Eight spring contacts in a network jack need a holder that keeps their load off the solder joints. In mm, z is up from the circuit board's top and y back from its front edge.

1. Contacts: strip 0.46 x 0.4 at 1.02 pitch. The legs rise rearward at 12 degrees, 0.7 above the board at y 0, and turn down into tails at y 3.9 and 5.4 alternately, ending at z -1.5.
2. Their hairpins, ahead of the board, are bent after the holder is on and must move freely.
3. Each contact is pressed down with up to 1.9 N.
4. Board: 1.2 thick, with two 1.1 holes at x ±4.95, y 1.2. The tails must find their holes unaided.
5. Housing: ledges at z -1.2 ahead of the board; a channel 12.4 wide up to z 1.55, 10.6 above; front wall at y -9, plug from z 2.75; under the two 1.1 holes, grooves 1.2 wide down to z -1.9. Behind y 4.1, other parts leave 8.7 x 2.6.
6. It goes through soldering. UL 94 V-0.
7. 2,000,000 a year.

Soldering heat rules out ABS, so this is V-0 PBT with 30% glass, moulded directly round the contacts' legs. A bar 3.7 mm long and 2.5 mm high encloses both rows of bends and takes the springs' load, 15 N for all eight.

Ahead of the bar there are only two cheeks, 8.8 mm apart. The open frame lets the mould shut on the flat legs, and later gives the hairpins room to be bent and to move. The cheeks' feet are 12.2 mm wide and 1.3 mm high, to run in the housing's channel; ahead of the board they reach down 1.2 mm to stand on the ledges.

Two pegs of 1.0 mm fit the board's holes with 0.05 mm a side. They are 1.8 mm long, 0.3 mm more than the tails, so they line up the tails before these reach the board. Their ends are chamfered 0.2 mm.

CAD program (CadQuery, mm):

```python
"""Carrier. z is up from the board's top; y runs back from the jack's front, 10.3 ahead of the board's front edge."""

from math import cos, radians, sin, tan
import cadquery as cq

PLAY = 0.1
LENGTH = 32.4
LEAD_IN = 0.2
PITCH = 1.02
SPRING_W = 0.46
PIN_X = [(4.5 - pin) * PITCH for pin in range(1, 9)]
LIP_T = 1.3
BOARD_W = 12.2
BOARD_T = 1.2
BOARD_Y = 10.3
TAIL_ROWS = (14.2, 15.7)
TAIL_OUT = 0.3
PEG_X = 4.95
PEG_Y = 1.2
CARRIER_W, CARRIER_H, TUB_W = 10.4, 2.5, 8.8
BAR_Y, BAR_END, BAR_W, FOOT_H = 13, 16.7, 8.4, 1.3
PEG_D, PEG_L = 1, 1.8  # the pegs enter the board 0.3 before the springs' tails
SPRING_T = 0.4
FALL, BEND_R, HAIRPIN_R, HAIRPIN_Y, HAIRPIN_Z = 12, 0.8, 1.2, 3.1, 0.6
BLOCK_L = 18
NECK_END = LENGTH - BLOCK_L - PLAY
PEGS = [(-PEG_X, PEG_Y), (PEG_X, PEG_Y)]


def block(width, y_start, y_end, height, z=0):
    """A block centred in x, between two values of y, standing on z."""
    return (
        cq.Workplane("XY")
        .box(width, y_end - y_start, height, centered=(True, False, False))
        .translate((0, y_start, z))
    )


def make_carrier_outside():
    # two cheeks: they stand on the housing's ledges, and their feet run under its rails
    front = LIP_T + PLAY
    carrier = (
        block(CARRIER_W, front, NECK_END, CARRIER_H)
        .union(block(BOARD_W, front, NECK_END, FOOT_H))
        .union(block(BOARD_W, front, BOARD_Y - PLAY, BOARD_T, -BOARD_T))
        .cut(block(TUB_W, 0, BAR_Y, 2 * CARRIER_H, -CARRIER_H))
    )
    # the bar is moulded round the legs, so that it sets their height and the solder bears no load
    carrier = carrier.union(block(BAR_W, NECK_END, BAR_END, CARRIER_H))
    # pegs that locate it on the board
    pegs = (
        cq.Workplane("XY")
        .pushPoints([(x, BOARD_Y + y) for x, y in PEGS])
        .circle(PEG_D / 2)
        .extrude(-PEG_L)
    )
    return carrier.union(pegs).faces("<Z").edges().chamfer(LEAD_IN)


def make_leg(tail_y):
    """The tail, the bend and the leg of a contact, up to its hairpin."""
    fall, middle = radians(FALL), HAIRPIN_R + SPRING_T / 2
    leg = (tail_y - HAIRPIN_Y - middle * sin(fall)) / cos(fall)
    tail = TAIL_OUT + BOARD_T + HAIRPIN_Z - middle * cos(fall) + leg * sin(fall)
    corner = (BEND_R + SPRING_T / 2) * tan(radians(90 + FALL) / 2)
    tail_end = -BOARD_T - TAIL_OUT
    bend_y, bend_z = tail_y - BEND_R - SPRING_T / 2, tail_end + tail - corner
    inner, outer = BEND_R, BEND_R + SPRING_T

    def on_bend(radius, angle, straight=0):
        """A point on the bend, or further along the straight leg that follows it."""
        a = radians(angle)
        return (
            bend_y + radius * cos(a) - straight * sin(a),
            bend_z + radius * sin(a) + straight * cos(a),
        )

    turn = 90 + FALL
    return (
        cq.Workplane("YZ")
        .moveTo(bend_y + outer, tail_end)
        .lineTo(*on_bend(outer, 0))
        .threePointArc(on_bend(outer, turn / 2), on_bend(outer, turn))
        .lineTo(*on_bend(outer, turn, leg - corner))
        .lineTo(*on_bend(inner, turn, leg - corner))
        .lineTo(*on_bend(inner, turn))
        .threePointArc(on_bend(inner, turn / 2), on_bend(inner, 0))
        .lineTo(bend_y + inner, tail_end)
        .close()
        .extrude(SPRING_W / 2, both=True)
    )


carrier = make_carrier_outside()
legs = [make_leg(tail_y) for tail_y in TAIL_ROWS]
for k, x in enumerate(PIN_X):
    carrier = carrier.cut(legs[k % 2].translate((x, 0, 0)))

result = carrier
```
